A flat underwater robot needs its right half covered against knocks, sun and drifting twine. Datum: the robot's centre, x to the right, y toward the tether, heights from the deck's top.

- Rest on seven posts, 57 high with M5 threads, at (88, -180), (88, -248), (88, 0), (222, 0), (80, 218), (155, 187), (155, -187). The screws of the first two also hold the clips of a steel trim bar, 0.75 kg, over the roof.
- Leave two thrusters free, 100 across, at (172, ±116).
- A foam float, 64 high, fills x 44 to 124, y 35 to 195. Hold down its 57 high ledges, which reach 12 further at each end (y 23 to 35 and 195 to 207), against 7 N of lift.
- Clear a tube reaching x = 57.2, and a clamp 12 wide at y = -128 that reaches x = 80 and is up to 107 high.
- Carry a foam block, 62 by 22, tied on top at (112, 232), its length at -45° to x.
- Stay within x = 267, y = ±314 and x + |y| = 386.
- Sea water and sunlight; 30 a year.

The cover is a large, shallow shell with little load. At 30 a year a single forming tool suits it: 5 mm ASA sheet, thermoformed and then trimmed. ASA stands sunlight.

The walls lean 6° so that the shell leaves the tool. The top edge has R8 and the plan corners R24 at the base, which keeps the sheet from thinning sharply there. It still thins: forming stretches it from 0.121 to 0.197 m², so 5 mm sheet comes out at about 3.1 on average, against the 3 drawn all round; 3 mm sheet would leave only 1.8. The roof, which touches the tool first and takes the load, keeps most of its thickness; the skirt is thinnest and falls short of 3.

The roof is drawn 60 high outside, so its underside meets the posts at 57. The tool sets that underside; what the roof has over 3 mm adds up to 2 on the outside. The skirt ends 0.2 above the deck, so the posts carry the cover and the rim does not.

The inner edge is cut at x = 60, 2.8 clear of the tube. Thruster openings are 106 across. The rear one runs into the float's bay, which leaves 1 mm round the foam while the roof overlaps both ledges. A notch 20 wide, out to x = 82, clears the clamp. Seven 5.5 holes take the post screws, two 5 mm holes the tie, and three slots pass air and water.

The part in FreeCAD (millimetres):

```python
"""Right cover."""

import math
import FreeCAD as App
import Part
from FreeCAD import Vector

CLEAR = {3: 3.4, 4: 4.5, 5: 5.5, 8: 9, 10: 10.2}  # clearance holes
POSTS = [(88, -180), (88, -248), (88, 0), (222, 0), (80, 218), (155, 187), (155, -187)]  # the first two carry the trim bars
TIE_HOLE = 5
COVER_H, COVER_WALL, COVER_DRAFT, COVER_EDGE_R, COVER_CORNER_R = 60, 3, 6, 8, 24
COVER_CLEAR = 0.2  # under the skirt, so that the cover sits on its posts
COVER_IN, COVER_X, COVER_Y, COVER_DIAGONAL = 60, 246, 303, 271
COVER_BORE = 106
COVER_SLOTS = [(184, 0, 44, 5), (106, -233, 45, 9), (79, -278, 25, 9)]
STRAP_NOTCH = (82, 20)  # reach, width
FLOAT_OUT = 124
FLOAT_Y = (35, 195)
FLOAT_R = 4
FLOAT_PLAY = 1
BAY_R = 2.5
TRIM_FLOAT, TRIM_FLOAT_AT = (62, 22, 15), (112, 232)
DECK_THRUSTER = (172, 116, 36)
STRAPS_Y = (-128, 99)


def ring(radius, count, start=0, centre=(0, 0)):
    turns = [math.radians(start + 360 * k / count) for k in range(count)]
    return [(centre[0] + radius * math.cos(a), centre[1] + radius * math.sin(a)) for a in turns]


TRIM_TIE_SPAN = TRIM_FLOAT[1] + 3.4  # drawn tight, the tie bears on the inner rims of its holes
TRIM_TIE_HOLES = ring(TRIM_TIE_SPAN / 2, 2, 45, TRIM_FLOAT_AT)


def slot(x, y, length, width):
    half, r = (length - width) / 2, width / 2
    a, b = Vector(x - half, y - r, 0), Vector(x + half, y - r, 0)
    c, d = Vector(x + half, y + r, 0), Vector(x - half, y + r, 0)
    return Part.Wire([
        Part.LineSegment(a, b).toShape(),
        Part.Arc(b, Vector(x + half + r, y, 0), c).toShape(),
        Part.LineSegment(c, d).toShape(),
        Part.Arc(d, Vector(x - half - r, y, 0), a).toShape(),
    ])


def disc(x, y, d):
    """A round cutter through the top of the cover."""
    return Part.makeCylinder(d / 2, COVER_EDGE_R, Vector(x, y, COVER_H - COVER_EDGE_R))


def outline(points, radius, z=0):
    """A closed figure of straight sides, its corners rounded."""
    points = [Vector(x, y, z) for x, y in points]
    arcs = []
    for k, corner in enumerate(points):
        back = (points[k - 1] - corner).normalize()
        ahead = (points[(k + 1) % len(points)] - corner).normalize()
        half = back.getAngle(ahead) / 2
        inward = (back + ahead).normalize()
        tangent = radius / math.tan(half)
        middle = corner + inward * (radius / math.sin(half) - radius)
        arcs.append((corner + back * tangent, middle, corner + ahead * tangent))
    edges = []
    for k, arc in enumerate(arcs):
        edges.append(Part.LineSegment(arcs[k - 1][2], arc[0]).toShape())
        edges.append(Part.Arc(*arc).toShape())
    return Part.Wire(edges)


def cover_body(inset, below=0):
    """The formed shape of a right-hand cover, whole; inset by the wall it is the forming tool."""
    slope = math.tan(math.radians(COVER_DRAFT))
    shrink = inset / math.cos(math.radians(COVER_DRAFT))
    top = COVER_H - inset
    profiles = []
    for z in (-below, top):
        step = shrink + z * slope
        x, y, reach = COVER_X - step, COVER_Y - step, (COVER_DIAGONAL - step) * math.sqrt(2)
        points = [(step, -y), (reach - y, -y), (x, x - reach), (x, reach - x), (reach - y, y), (step, y)]
        profiles.append(outline(points, COVER_CORNER_R - step, z))
    body = Part.makeLoft(profiles, True, True)
    rim = [e for e in body.Edges if e.CenterOfMass.z > top - 0.01]
    return body.makeFillet(COVER_EDGE_R - inset, rim)


def float_bay():
    """The cover's opening for the float, which runs into the rear thruster's."""
    x0, x1 = COVER_IN - 2 * FLOAT_R, FLOAT_OUT + FLOAT_PLAY
    thruster = Vector(DECK_THRUSTER[0], DECK_THRUSTER[1], 0)
    bore_r = COVER_BORE / 2
    rise = math.sqrt((bore_r + FLOAT_R) ** 2 - (thruster.x - x1 - FLOAT_R) ** 2)
    edges, starts, ends = [], [], []
    for side, y in ((-1, FLOAT_Y[0] - FLOAT_PLAY), (1, FLOAT_Y[1] + FLOAT_PLAY)):
        # corner of the float's window
        centre = Vector(x1 - BAY_R, y - side * BAY_R, 0)
        a = Vector(x0, y, 0)
        b = Vector(x1 - BAY_R, y, 0)
        c = Vector(x1, y - side * BAY_R, 0)
        corner = centre + Vector(1, side, 0).normalize() * BAY_R
        # rounded point between the window and the bore
        tip = Vector(x1 + FLOAT_R, thruster.y + side * rise, 0)
        inward = (thruster - tip).normalize()
        d = Vector(x1, tip.y, 0)
        e = tip + inward * FLOAT_R
        nose = tip + (inward + Vector(-1, 0, 0)).normalize() * FLOAT_R
        edges += [
            Part.LineSegment(a, b).toShape(),
            Part.Arc(b, corner, c).toShape(),
            Part.LineSegment(c, d).toShape(),
            Part.Arc(d, nose, e).toShape(),
        ]
        starts.append(a)
        ends.append(e)
    edges.append(Part.Arc(ends[0], thruster + Vector(bore_r, 0, 0), ends[1]).toShape())
    edges.append(Part.LineSegment(starts[1], starts[0]).toShape())
    return Part.Wire(Part.sortEdges(edges)[0])


def cover_openings():
    x0, x1 = COVER_IN - 2 * FLOAT_R, STRAP_NOTCH[0]
    y0, y1 = STRAPS_Y[0] - STRAP_NOTCH[1] / 2, STRAPS_Y[0] + STRAP_NOTCH[1] / 2
    notch = outline([(x0, y0), (x1, y0), (x1, y1), (x0, y1)], FLOAT_R)
    wires = [float_bay()] + [slot(*s) for s in COVER_SLOTS] + [notch]
    openings = []
    for wire in wires:
        face = Part.Face(wire).translated(Vector(0, 0, COVER_H))
        openings.append(face.extrude(Vector(0, 0, -COVER_EDGE_R)))
    openings.append(disc(DECK_THRUSTER[0], -DECK_THRUSTER[1], COVER_BORE))
    return openings


def make_cover_right():
    cover = cover_body(0).cut(cover_body(COVER_WALL, 1))
    cover = cover.common(Part.makeBox(COVER_X, 2 * COVER_Y + 20, COVER_H + 10, Vector(COVER_IN, -COVER_Y - 10, COVER_CLEAR)))
    for opening in cover_openings():
        cover = cover.cut(opening)
    for d, places in ((CLEAR[5], POSTS), (TIE_HOLE, TRIM_TIE_HOLES)):
        for x, y in places:
            cover = cover.cut(disc(x, y, d))
    return cover


result = make_cover_right()
Part.show(result)
```
